Spare nosepieces travel with a rivet tool in a small drawer, under its stem bottle.

1. Drawer space, from its closed end: 18.4 mm wide and 19.4 mm high, both growing by 0.5° a side toward the mouth; 46 mm long, with a round-ended mouth of 26.4 mm radius at the lips and 26.6 mm at the roof.
2. The drawer rests on two lips, 1.5 mm thick at the closed end and 1.1 mm at the mouth, with a 15 mm slot between them that is open below for the thumb.
3. Each side wall has a notch 3.7 mm long, centred 29.5 mm from the closed end. It starts 14.5 mm above the lips and is open upward.
4. Contents: any three nosepieces, each with a 12 mm hexagon head 4 mm high, an M8x1 thread and up to 10.6 mm of length below the head.
5. The nosepieces must not rattle or fall out, and come out by hand.
6. The drawer must stay shut in use and open with a thumb.
7. Quantity: 20,000 a year.

The nosepieces already have a thread, so the tray uses it: three bosses tapped M8x1 hold them finger tight. The bosses are 11 mm high, to take the longest tail of 10.6 mm, and 14.5 mm apart, so that the hexagons' 13.9 mm corners clear. With the heads on, the load stands 15 mm high in a 19.4 mm space.

Polypropylene suits a drawer with its own springs. Two upright posts, 2.4 mm thick and 18 mm high, carry barbs that drop into the side notches. The barbs are ramped both ways, so a push opens or shuts the tray. Each post bends about 0.7 mm, a strain near 1%, which PP stands many times.

Ribs under the floor give the thumb a hold. They are 1.4 mm deep, so they reach at most 0.3 mm below the lips. The sides flare with the tunnel. The mould is a plain two-plate one.

The model, in FreeCAD:

```python
"""Tray. Slides into the drawer space from the right. The spare nosepieces are screwed into its bosses, finger tight.

The origin lies on the underside of the floor, 19.7 mm from the closed end of the drawer space. +X points to the mouth.
"""

from math import radians, tan
import FreeCAD as App
import Part
from FreeCAD import Vector

NOSE_THREAD = (8, 1)
BOTTLE_SEAT = 6.5
HOLDER_W = 53.5
HOLDER_H = 29
HOLDER_WALL = 1.6
MOULD_DRAFT = 0.5
MOULD_PLAY = 0.2
SLOT_W = 15
TRAY_W, TRAY_END, LIP = 18, -19.7, 1.5
SPARE_X, SPARE_PITCH, SPARE_BOSS_D, SPARE_BOSS_H = 2.6, 14.5, 12, 11
THUMB_RIBS, THUMB_RIB_H = (-4.6, 9.8, 22.4, 25), 1.4
POST_L = 4.5
POST_T = 2.4
POST_H = 18
CATCH_H = 0.9
CATCH_TALL = 2.5


def slope(angle):
    return tan(radians(angle))


ROOF_Z = HOLDER_H - BOTTLE_SEAT
TRAY_H = ROOF_Z - HOLDER_WALL - LIP - MOULD_PLAY
SPARES = [SPARE_X + k * SPARE_PITCH for k in (-1, 0, 1)]
POST_X = SPARE_X + SPARE_PITCH / 2
SIDES = (-1, 1)  # front and back


def tray_catches():
    """The barbs of the tray's two spring posts: ramped both ways, so that a thumb pushes them past."""
    y = TRAY_W / 2 + (POST_X - TRAY_END) * slope(MOULD_DRAFT)
    outline = [(0.3 - POST_L / 2, -0.3), (POST_L / 2 - 0.2, -0.3), (0.5, CATCH_H), (0, CATCH_H)]
    points = [Vector(POST_X + dx, y + dy, POST_H) for dx, dy in outline]
    catch = Part.Face(Part.makePolygon(points + points[:1])).extrude(Vector(0, 0, -CATCH_TALL))
    return [catch, catch.mirror(Vector(0, 0, 0), Vector(0, 1, 0))]


def drafted_post(x, y, top):
    """A post on the floor, centred on x, y, that narrows towards its top."""
    height = top - HOLDER_WALL
    draft = height * slope(MOULD_DRAFT)
    a, b = POST_L / 2, POST_T / 2
    # a wedge narrows along Y, so it is stood up afterwards
    post = Part.makeWedge(-a, 0, -b, draft - b, draft - a, a, height, b, b - draft, a - draft)
    post.rotate(Vector(0, 0, 0), Vector(1, 0, 0), 90)
    post.translate(Vector(x, y, HOLDER_WALL))
    return post


def tray_blank():
    left, right = TRAY_END + MOULD_PLAY, HOLDER_W / 2 - 0.4
    flare = 2 * (right - left - HOLDER_WALL) * slope(MOULD_DRAFT)
    floor = Part.Face(Part.makePolygon([
        Vector(left, -TRAY_W / 2, 0),
        Vector(right + 1, -(TRAY_W + flare) / 2, 0),
        Vector(right + 1, (TRAY_W + flare) / 2, 0),
        Vector(left, TRAY_W / 2, 0),
        Vector(left, -TRAY_W / 2, 0),
    ]))
    # the seam of the cylinder is turned away from the mouth
    rounding = Part.makeCylinder(right, HOLDER_WALL)
    rounding.rotate(Vector(0, 0, 0), Vector(0, 0, 1), 180)
    tray = floor.extrude(Vector(0, 0, HOLDER_WALL)).common(rounding)

    # end wall: a curved wall, trimmed by the drafted sides of the tray
    wall_top = TRAY_H + flare
    wall_h = wall_top - HOLDER_WALL
    draft = wall_h * slope(MOULD_DRAFT)
    section = Part.Face(Part.makePolygon([
        Vector(right - HOLDER_WALL, 0, HOLDER_WALL),
        Vector(right, 0, HOLDER_WALL),
        Vector(right - draft, 0, wall_top),
        Vector(right - HOLDER_WALL + draft, 0, wall_top),
        Vector(right - HOLDER_WALL, 0, HOLDER_WALL),
    ]))
    section.rotate(Vector(0, 0, 0), Vector(0, 0, 1), -30)
    end_wall = section.revolve(Vector(0, 0, 0), Vector(0, 0, 1), 60)
    base = floor.copy()
    base.translate(Vector(0, 0, HOLDER_WALL))
    for s in SIDES:
        end_wall = end_wall.common(base.extrude(Vector(0, s * draft, wall_h)))

    boss_h = SPARE_BOSS_H - HOLDER_WALL
    boss_r = SPARE_BOSS_D / 2
    bosses = [
        Part.makeCone(boss_r, boss_r - boss_h * slope(MOULD_DRAFT), boss_h, Vector(x, 0, HOLDER_WALL))
        for x in SPARES
    ]
    # guides under the roof
    guides = [
        drafted_post(POST_X - SPARE_PITCH, s * (TRAY_W - POST_T) / 2, TRAY_H + flare / 3)
        for s in SIDES
    ]
    # spring posts
    posts = [
        drafted_post(POST_X, s * ((TRAY_W - POST_T) / 2 + 0.2), POST_H)
        for s in SIDES
    ]
    # ribs for the thumb
    rib_w = SLOT_W - 3
    ribs = [
        Part.makeBox(1.2, rib_w, THUMB_RIB_H, Vector(x - 0.6, -rib_w / 2, -THUMB_RIB_H))
        for x in THUMB_RIBS
    ]
    return tray.multiFuse([end_wall] + bosses + guides + posts + tray_catches() + ribs)


result = tray_blank()
for x in SPARES:
    result = result.cut(Part.makeCylinder(NOSE_THREAD[0] / 2, SPARE_BOSS_H + 2, Vector(x, 0, -1)))
result = result.removeSplitter()
Part.show(result)
```
